A toy robot drives on a swivelling two-wheeled turret, and this piece closes its top, carries about 1.3 N of weight in use and turns endlessly in the acetal gearbox above; 200,000 are made a year. On the turret's axis, with heights from the floor, the gearbox has its underside at 18.2 mm and a 7.2 mm hole up to 20.3 mm, a 2 mm drive shaft passes through with a pinion below that ends at 15.3 mm, and the drum underneath is 39 mm wide with a 36.4 mm opening and its rim at 14.2 mm, taking 2.3 mm screws 12.5 mm ahead and behind, in tubes that end at 7 mm with seats 4.76 mm wide and 1 mm deep. The 2 mm wheel axle lies across at 8 mm, with tyres 16.6 mm in diameter from 11.8 to 15 mm out; the robot's sole has a 37 mm ring from 14.7 to 16.1 mm that must hold the turret in when the toy is lifted, and both tyres must stay on the floor.

Everything that the turret turns on meets in this piece, so it is moulded in nylon, which runs well against the acetal gearbox and the steel axle.

A 7 mm journal steers it in the gearbox's hole, and its 2.2 mm bore guides the drive shaft. The weight goes through a raised pad, 25 mm long in the driving direction but only 9 mm wide. The narrow pad lets the turret rock until both tyres touch.

The rim is 39 mm wide, 1 mm a side more than the sole's ring, and hangs 0.3 mm above it. A skirt passes down through the ring and enters the drum by 1 mm with 0.15 mm a side to spare.

Two ribs reach down to the axle and form the upper halves of its bearings. Two bosses meet the drum's screws. Their tips enter the seats in the drum's tubes with 0.08 mm a side to spare, less than the skirt has, so it is they that centre the two. The tyres rise to 16.3 mm, just under the plate at 16.4 mm, so it has a window over each.

The model, in CadQuery:

```python
"""Turret cover. The tips of its screw bosses locate the drum; the sole's lip runs round the skirt, between the drum and the rim."""

import math
import cadquery as cq

BOTH = (1, -1)
DRAFT = 1.0
RIB_DRAFT = 0.6
LEAN, RIB_LEAN = math.tan(math.radians(DRAFT)), math.tan(math.radians(RIB_DRAFT))
TURRET_D = 39
AXLE_Z = 8
SMALL_SCREW = 2.3
SPIGOT = 1
RUNNING_BORE = 2.2
CASE_Z0 = 18.2
BEARING_Z = 20.3
DRUM_Z1 = 14.2
DRUM_WALL = 1.3
COVER_Z = 16.4
COVER_T = 1.2
JOURNAL_D = 7
THRUST_PAD = (9, 25)
TYRE_W = 3.2
WHEEL_X = 10.6
AXLE_RIB_X = 9
DRUM_SCREW_Y = 12.5
DRUM_BOSS_Z = 7
TYRE_X = WHEEL_X + 1.2
TYRE_ROOM_D = 18
TURRET_PINION_Z = AXLE_Z + 4.1


def turned(profile, origin=(0, 0, 0)):
    """A profile of (radius, height), revolved about the vertical through the origin."""
    return cq.Workplane("XZ", origin=origin).polyline(profile).close().revolve(360, (0, 0, 0), (0, 1, 0))


def screw_boss(origin, d, length=40):
    """A boss for a tapping screw, cored all the way; it widens from the origin toward the wall that carries it."""
    return turned([(0.4 * d, 0), (d, 0), (d + length * LEAN, length), (0.4 * d - length * RIB_LEAN, length)], origin)


def spigot(origin, d):
    """The tip of a screw boss, which locates in the drum."""
    return turned([(0.4 * d, 0), (d, 0), (d - 0.02, 0.3 - SPIGOT), (d - 0.3, -SPIGOT), (0.4 * d + 0.3, -SPIGOT), (0.4 * d, 0.3 - SPIGOT)], origin)


def bore(origin, d, length, lead=0.3):
    """A hole with a lead-in at each end."""
    r = d / 2
    return turned([(0, 0), (r + lead, 0), (r, lead), (r, length - lead), (r + lead, length), (0, length)], origin)


def axle_ribs(z):
    """Ribs that reach down from z to the axle, and form half of its bearing."""
    x = AXLE_RIB_X + 0.7
    ribs = (
        cq.Workplane(cq.Plane((0, 0, z), (1, 0, 0), (0, 0, -1)))
        .pushPoints([(way * x, 0) for way in BOTH])
        .rect(1.4, 8)
        .extrude(z - AXLE_Z, taper=RIB_DRAFT)
    )
    axle = cq.Workplane("YZ", origin=(0, 0, AXLE_Z)).circle(RUNNING_BORE / 2).extrude(12, both=True)
    return ribs.cut(axle)


def tyre_windows(z, thickness):
    """Openings for both tyres in a plate at z."""
    half = math.sqrt((TYRE_ROOM_D / 2) ** 2 - (min(abs(z - AXLE_Z), abs(z + thickness - AXLE_Z))) ** 2)
    x = TYRE_X + TYRE_W / 2 - 0.2
    return (
        cq.Workplane("XY", origin=(0, 0, z))
        .pushPoints([(way * x, 0) for way in BOTH])
        .rect(TYRE_W + 2, 2 * half)
        .extrude(thickness)
        .edges("|Z")
        .fillet(0.6)
    )


r, top, inner, skirt, boss = TURRET_D / 2, COVER_Z + COVER_T, TURRET_D / 2 - DRUM_WALL - 0.12, DRUM_Z1 - 1, TURRET_PINION_Z + 3.4
part = turned([
    (0, boss), (2.6, boss), (2.8, COVER_Z), (inner - 1.15, COVER_Z), (inner - 1, skirt), (inner - 0.3, skirt), (inner - 0.04, skirt + 0.4), (inner, COVER_Z),
    (r, COVER_Z), (r, top), (JOURNAL_D / 2, top), (JOURNAL_D / 2, BEARING_Z - 0.3), (JOURNAL_D / 2 - 0.3, BEARING_Z), (0, BEARING_Z),
])
thrust_pad = (
    cq.Workplane("XY", origin=(0, 0, top))
    .slot2D(THRUST_PAD[1], THRUST_PAD[0], 90)
    .extrude(CASE_Z0 - 0.02 - top, taper=20)
)
part = part.union(thrust_pad).union(axle_ribs(COVER_Z))
for way in BOTH:
    origin = (0, way * DRUM_SCREW_Y, DRUM_BOSS_Z)
    part = part.union(screw_boss(origin, SMALL_SCREW, COVER_Z - DRUM_BOSS_Z)).union(spigot(origin, SMALL_SCREW))
part = part.cut(bore((0, 0, boss), RUNNING_BORE, BEARING_Z - boss)).cut(tyre_windows(COVER_Z, COVER_T))

result = part
```
